- Stiffens a sprung stripper plate, 521 x 500 mm, in a stamping die, and closes its back.
- Datum: plate centre, x along the feed.
- 22 springs press on its back with 2.5 kN each: x = -181, -91, 189 at y = ±45, ±125; x = -1, 49 at ±45, ±110; x = 134 at ±110.
- It hangs on ten M10 shoulder screws: x = -211, -71, -31, 219 at ±85; x = -41 at ±125.
- M8 screws into the stripper: x = 0, ±243 at ±232; x = -66, 115 at 0.
- Punches pass through: 112 x 44 at (36, ±160); 10 x 220 at (86, 0); 8 x 56 at (143, 0); round 8 mm at (-41, ±187), (145, ±160).
- 20 mm pins at (±216, ±227) run in bushes with 28 mm collars, which it must retain. It also retains pilot heads at (104, ±187), (249, ±187).
- Thickness: up to 20 mm.
- 10 a year.

The plate passes 54 kN of spring force to the stripper and takes the jerk of the shoulder screws at each upstroke. Its threads must survive that, so it is 42CrMo4, milled and drilled, stress relieved, hardened and ground.

At 18 mm thick it has room for M10 threads right through and for M8 heads in counterbores 9 mm deep, clear of the plate above.

The stripper does the guiding, so nothing here may touch a punch. Profile openings are 1 mm larger a side and the round punches get 9 mm holes. The pin holes are 23 mm: clear of the 20 mm pin, yet small enough to trap the 28 mm collar. Over the pilot heads the plate stays solid, which holds them without screws.

The springs bear on the flat back, so it needs no spring pockets. Four M8 threads take eye bolts or jack screws for handling.

CAD program (FreeCAD, mm):

```python
"""Stripper backing 1."""

import FreeCAD as App
import Part
from FreeCAD import Vector

PITCH = 145
LINE = [PITCH * k for k in range(-4, 7)]  # where one panel meets the next
STATION = [x - 68 for x in LINE]
RELIEF = 1
SEAMS, SEAM_GAP, PLATE_W, EDGE = (-800, -278, 100, 524, 800), 1, 500, 1
STRIPPER_BACK_T = 18
CLEAR = {4: 4.8, 6: 7, 8: 9, 10: 11, 12: 13.5}
SINK = {4: (8, 6), 6: (11, 7), 8: (15, 9), 10: (18, 11), 12: (20, 13)}
PIN_INSET = 45
PIN_Y = 227
CORNER = 3.5


def rows(xs, *ys):
    """Places at each x, at each y on both sides of the strip's centre line."""
    return [(x, side * y) for x in xs for y in ys for side in ((-1, 1) if y else (1,))]


def inset(by):
    """The x of places so far in from both ends of each section."""
    return [x for a, b in zip(SEAMS, SEAMS[1:]) for x in (a + by, b - by)]


ENDS = list(zip(SEAMS, SEAMS[1:]))
MID = [(a + b) / 2 for a, b in ENDS]
LENGTH = [b - a - SEAM_GAP for a, b in ENDS]
SCREW_INSET = 18
PILOT_Y = 187
BOSS_Y = 160
BOSS_STEP = 36
SCREW_Y = PLATE_W / 2 - SCREW_INSET
PINS = rows(inset(PIN_INSET), PIN_Y)
SCREWS = rows(inset(SCREW_INSET) + MID, SCREW_Y)
SCREWS += rows((-605, -424, -215, 80, 185, 462, 660, 750), 0)
PILOT_HOLES, BOSS_HOLES = rows(LINE[:1], PILOT_Y), rows((STATION[2] - BOSS_STEP, STATION[3] + BOSS_STEP), BOSS_Y)
PIERCINGS = PILOT_HOLES + BOSS_HOLES
KNOCK_INSET, KNOCK_STEP, KNOCK_Y = 70, 45, 238
JACK_D = 8
BACK_JACKS = rows(inset(KNOCK_INSET + KNOCK_STEP), KNOCK_Y)
BOLTS = rows((-750, -570, -320, -250, -150, 70, 125, 310, 500, 555, 770), 85)
BOLTS += rows((-610, -190, -60, 270, 350), 85) + rows([-580], 125)  # the long strippers' middles carry most of the preload
PUNCHES = {
    "Boss punch": (112, 44, rows([STATION[1]], BOSS_Y)),
    "Long slot punch": (10, 220, [(STATION[1] + 50, 0)]),
    "Short slot punch": (8, 56, [(STATION[2] - 38, 0)]),
}
PIN_CLEAR = 23


def on(n, places):
    """The places on section n, from that section's middle."""
    return [(x - MID[n], y) for x, y in places if abs(x - MID[n]) < LENGTH[n] / 2]


def pockets(length, width, places, by, z, depth, radius=CORNER):
    """Cutters for a rectangle, grown by a margin, from the height z downward."""
    length, width = length + 2 * by, width + 2 * by
    block = Part.makeBox(length, width, depth, Vector(-length / 2, -width / 2, z - depth))
    upright = [e for e in block.Edges if e.BoundBox.ZLength > depth / 2]
    block = block.makeFillet(radius + by, upright)
    return [block.translated(Vector(x, y, 0)) for x, y in places]


def holes(places, z, d, depth):
    """Cutters for flat-bottomed holes: downward from the height z, or upward from the underside if z is 0."""
    return [Part.makeCylinder(d / 2, depth, Vector(x, y, z - depth if z else 0)) for x, y in places]


def slab(length, width, thickness):
    plate = Part.makeBox(length, width, thickness, Vector(-length / 2, -width / 2, 0))
    level = [e for e in plate.Edges if e.BoundBox.ZLength < thickness / 2]
    return plate.makeChamfer(EDGE, level)


n = 0

plate = slab(LENGTH[n], PLATE_W, STRIPPER_BACK_T)
cutters = holes(on(n, BACK_JACKS), 0, JACK_D, STRIPPER_BACK_T)
for length, width, places in PUNCHES.values():
    cutters += pockets(length, width, on(n, places), RELIEF, STRIPPER_BACK_T, STRIPPER_BACK_T)
cutters += holes(on(n, PINS), 0, PIN_CLEAR, STRIPPER_BACK_T)
cutters += holes(on(n, BOLTS), 0, 10, STRIPPER_BACK_T)
cutters += holes(on(n, PIERCINGS + SCREWS), 0, CLEAR[8], STRIPPER_BACK_T)
cutters += holes(on(n, SCREWS), STRIPPER_BACK_T, *SINK[8])

result = plate.cut(cutters).removeSplitter()
Part.show(result)
```
